- Job: hold the driven end of a ball screw that lifts, or moves sideways, the heads of a welding machine, and carry the gearmotor that turns it.
- Datum: the screw's shoulder, where its 20 mm thread steps down to 15 mm.
- Two angular contact bearings 7202 (15 x 35 x 11) stand on the shoulder, with a 6 mm long spacer sleeve of the same outside diameter beyond them.
- Gearmotor face: 30 mm from the shoulder, with a pilot 34.95 mm across and 2 mm high, and M6 threads on a 46 mm square.
- On the other side, a welded bracket 14 mm thick, its near face 6 mm from the shoulder, bored 44 mm, with 6.6 mm holes on the same square.
- Thrust: up to 4 kN in either direction; gearmotor torque up to 12 N m.
- Flux dust, indoors.
- Needed: 240 a year.

Bracket, bearings and gearmotor must share one axis, so every locating diameter belongs on one turned piece. I turn it from 76 mm aluminium bar, 36 mm long plus a 3 mm spigot of 43.96 mm for the bracket's bore.

One 35 mm bore, 30 mm deep, takes the two bearings (22), the sleeve (6) and the gearmotor's pilot (2). The motor is therefore centred by the same bore as the bearings, and its pilot closes the stack. Each bearing, being made for pairing, may be up to 0.25 mm narrow, so the sleeve is cut 7 mm long and faced at assembly until the gearmotor's face stands 0.02 to 0.05 mm off the housing; the screws then pull it down and grip the outer rings.

Thrust toward the bracket lands on a lip 9 mm thick, spigot included, with a 29 mm hole that clears the 20 mm screw. The lip's 0.5 mm chamfer and the bearing's 0.6 mm corner leave a ring of π/4 x (33.8² - 30²) = 190 mm², so 4 kN presses with 21 MPa. Thrust the other way goes through the sleeve to the gearmotor's pilot.

Four 6.6 mm holes run the full length, so one set of long M6 screws clamps bracket, housing and gearmotor together. The housing needs no threads of its own.

The model, in CadQuery:

```python
"""Thrust housing. z = 0 is the face on the bracket and z points to the gearmotor; the screw's shoulder lies at z = 6."""

import cadquery as cq

CLEAR = {3: 3.4, 4: 4.5, 5: 5.5, 6: 6.6, 8: 9, 10: 11, 12: 13.5}  # ISO 273
BEARINGS = {"6001": (12, 28, 8), "6002": (15, 32, 9), "6004": (20, 42, 12), "6200": (10, 30, 9), "7202": (15, 35, 11)}  # all sealed on both sides
EDGE = 0.5

DRIVE_SCREWS = (46, 46)
HOUSING_D = 76
HOUSING_L = 36
HOUSING_LIP = 6
PILOT_D = 44
PILOT_L = 3

pilot = (
    cq.Workplane("XY")
    .circle((PILOT_D - 0.04) / 2)
    .extrude(-PILOT_L)
    .faces("<Z").edges().chamfer(EDGE)
)

bore = cq.Workplane("XY", origin=(0, 0, -PILOT_L)).circle(29 / 2).extrude(PILOT_L + HOUSING_L)
seat = (
    cq.Workplane("XY", origin=(0, 0, HOUSING_LIP))
    .circle(BEARINGS["7202"][1] / 2)
    .extrude(HOUSING_L - HOUSING_LIP)
)

housing = (
    cq.Workplane("XY")
    .circle(HOUSING_D / 2)
    .extrude(HOUSING_L)
    .faces("<Z").edges().chamfer(EDGE)
    .union(pilot)
    .cut(bore)
    .cut(seat)
)

# both ends of the bore through the lip, then the rims of the top face
housing = housing.edges(cq.selectors.RadiusNthSelector(0)).chamfer(EDGE)
housing = housing.faces(">Z").edges().chamfer(EDGE)

screw_holes = (
    cq.Workplane("XY")
    .rarray(*DRIVE_SCREWS, 2, 2)
    .circle(CLEAR[6] / 2)
    .extrude(HOUSING_L)
)

result = housing.cut(screw_holes)
```
